The front of a warehouse robot needs a dark panel that holds its buttons and two lamps. Coordinates in mm: x from the middle, z from the floor, depth from the nose.

The panel drops into a recess in the white body cover: z 118 to 228, half width 252 at the bottom and 214 at the top. Its seat is a 3.5 ledge, 2.1 below the skin. The nose is flat to x ±164, then rounds back at R95.

Three buttons with 16 threads and 19 nuts go left of the middle: an emergency stop with a 28 head standing 15 high, and two with heads up to 20 wide and 7 high. A frame stands 50 behind the nose; the buttons reach 30 behind their seats.

The lamps are flat 3 mm light guides, about 40 x 72 seen from the front, lit from x ±190, z 171. Hands push the buttons. 600 a year.

The panel has to follow a rounded nose and still give flat seats to buttons and lamps, which suits a moulding. It is black polycarbonate, 2 mm thick, pulled straight forward, and bonded to the ledge with 0.2 mm of play round its edge.

The buttons sit in one well 10 mm deep. The two small heads stay below the face, where a passing load cannot press them; the stop head stands 5 mm proud, to be hit easily. The buttons end 40 mm behind the nose, 10 mm short of the frame. An emergency stop also needs a yellow ground round its red head, and the black panel alone gives none. A yellow film is therefore stuck on the well's floor behind the stop head, 44 mm wide and 30 mm high. Seen from the front, it shows 8 mm on each side of the head and 1 mm above and below, and it stays clear of the small heads. It has a 19 mm hole so that the button still seats on the panel.

The light guides are flat but the corner is round. Each lamp pocket therefore has a flat floor at 28° that cuts across the curve. The window in it is about 2.5 mm smaller all round than the guide, which leaves a rim to bond to.

CAD program (build123d, mm):

```python
"""Face panel. Y counts from the robot's middle and the face looks to -Y, so the nose lies at y = -375."""

import math
from functools import cache
from build123d import *

NOSE, FLANK, CORNER = 375, 259, 95  # half length, half width and corner radius of the body
PANEL = 2
DRAFT = 1
BAY_EDGE = 112  # the body cover ends here, this far from the robot's middle
FACE = [(252, 118, 12), (251, 190, 55), (214, 228, 24)]
LAMP_POCKET = [(158, 127), (228, 127, 12), (241, 156, 22), (194, 221, 14), (158, 221)]
LAMP_FOLD, LAMP_ANGLE = 162, 28  # where the floor of a lamp pocket leaves the face, and its angle
LAMP_RIB, LAMP_RIB_HIGH = (217, 260, 148, 157), 3
CHEVRON = [(173, 198, 3), (201, 155, 7), (195, 143, 5), (176, 142, 3), (176, 134, 3), (204, 135, 10), (214, 157, 14), (181, 208, 4)]
BUTTON_X, BUTTON_Z, BUTTON_WELL, WELL_DEPTH, BUTTON_HOLE = (-73, -39, -6), 140, 16, 10, 16.2
END_Y = 325
X, Y, Z = Vector(1, 0, 0), Vector(0, 1, 0), Vector(0, 0, 1)
CUT, KEEP = Mode.SUBTRACT, Mode.INTERSECT


def slope(run):
    return run * math.tan(math.radians(DRAFT))


def outline(corners, grow=0):
    """A flat face through corners (u, v) or (u, v, radius), grown all round by `grow`."""
    points = [Vector(*c[:2]) for c in corners]
    sense = math.copysign(1, sum(p.cross(q).Z for p, q in zip(points, points[1:] + points[:1])))
    runs = []
    for k, corner in enumerate(corners):
        back, on = ((points[(k + step) % len(points)] - points[k]).normalized() for step in (-1, 1))
        half, middle = math.acos(back.dot(on)) / 2, (back + on).normalized()
        out = grow * math.copysign(1, on.cross(back).Z * sense)
        tip = points[k] - middle * (out / math.sin(half))
        r = max(corner[2] + out, 0.3) if len(corner) > 2 else 0
        runs.append((tip + back * (r / math.tan(half)), tip + middle * (r / math.sin(half) - r), tip + on * (r / math.tan(half))))
    edges = []
    for run, after in zip(runs, runs[1:] + runs[:1]):
        if (run[0] - run[2]).length > 1e-6:
            edges.append(Edge.make_three_point_arc(*run))
        if (run[2] - after[0]).length > 1e-6:
            edges.append(Edge.make_line(run[2], after[0]))
    return Face(Wire(edges))


def both_sides(corners):
    return [*corners, *((-u, *rest) for u, *rest in reversed(corners))]


def rect(u0, u1, v0, v1, r=0):
    return [(u, v, r) if r else (u, v) for u, v in ((u0, v0), (u1, v0), (u1, v1), (u0, v1))]


def disc(d, u=0, v=0):
    return Pos(u, v) * Face(Wire.make_circle(d / 2))


def plane(axis, at):
    """Sketches lie in (y, z) across X, in (x, z) across Y and in (x, y) across Z."""
    return Plane(axis * at, Y if axis == X else X, -Y if axis == Y else axis)


def pad(shape, axis, start, end, mode=Mode.ADD):
    """Extrudes a sketch, or a list of corners, along an axis."""
    face = outline(shape) if isinstance(shape, list) else shape
    extrude(plane(axis, start) * face, amount=end - start, dir=axis, mode=mode)


def drafted(corners, axis, levels, mode=Mode.ADD):
    """Lofts one outline through levels (place along the axis, how much it has grown there)."""
    loft([plane(axis, at) * outline(corners, grow) for at, grow in levels], ruled=True, mode=mode)


def body_plan(tuck=0, back=BAY_EDGE):
    """Plan of one end of the body; its flanks flare by the draft, and the nose stays when they are tucked in."""
    flank, corner = FLANK - tuck, CORNER - tuck / 2
    return both_sides([(flank - slope(CORNER), -NOSE, corner), (flank + slope(NOSE - CORNER - back), -back)])


def along_pull(corners, grow, way, mode):
    """A front-view outline drawn through the nose; way -1 narrows inward, +1 widens."""
    drafted(corners, Y, [(-NOSE - 1, grow), (CORNER - NOSE, grow + way * slope(CORNER))], mode)


LAMP_FLOOR = Plane((LAMP_FOLD, -NOSE, 0), Vector(1, 0, 0).rotate(Axis.Z, LAMP_ANGLE), Vector(0, -1, 0).rotate(Axis.Z, LAMP_ANGLE))
BUTTON_PLAN = rect(BUTTON_X[0] - BUTTON_WELL, BUTTON_X[2] + BUTTON_WELL, BUTTON_Z - BUTTON_WELL, BUTTON_Z + BUTTON_WELL, BUTTON_WELL - 0.5)


@cache
def panel_form(buttons, wall):
    """The face with its ribbed lamp pockets and its button well, set back by `wall`."""
    with BuildPart() as rib:
        along_pull(rect(*LAMP_RIB, 3), -wall, 1, Mode.ADD)
        split(bisect_by=LAMP_FLOOR.offset(LAMP_RIB_HIGH - wall), keep=Keep.BOTTOM)
    with BuildPart() as pocket:
        along_pull(LAMP_POCKET, wall, -1, Mode.ADD)
        split(bisect_by=LAMP_FLOOR.offset(-wall))
        add(rib.part, mode=CUT)
    with BuildPart() as part:
        pad(outline(body_plan(), -wall), Z, 60, 300)
        add([pocket.part, pocket.part.mirror(Plane.YZ)], mode=CUT)
        if buttons:
            drafted(BUTTON_PLAN, Y, [(-NOSE - 1, wall), (WELL_DEPTH + wall - NOSE, wall - 0.6)], CUT)
    return part.part


buttons = True

with BuildPart() as part:
    add(panel_form(buttons, 0))
    add(panel_form(buttons, PANEL), mode=CUT)
    along_pull(both_sides(FACE), -0.2, -1, KEEP)
    for side in (-1, 1):
        drafted([(side * u, *rest) for u, *rest in CHEVRON], Y, [(-NOSE, -2.6), (-NOSE + 40, -2.1)], CUT)
    # The middle hole is the emergency stop's: a yellow film, 44 x 30 with a 19 hole, is stuck round it on the well's floor
    for x in BUTTON_X * buttons:
        pad(disc(BUTTON_HOLE, x, BUTTON_Z), Y, -NOSE, -END_Y, CUT)

result = part.part
```
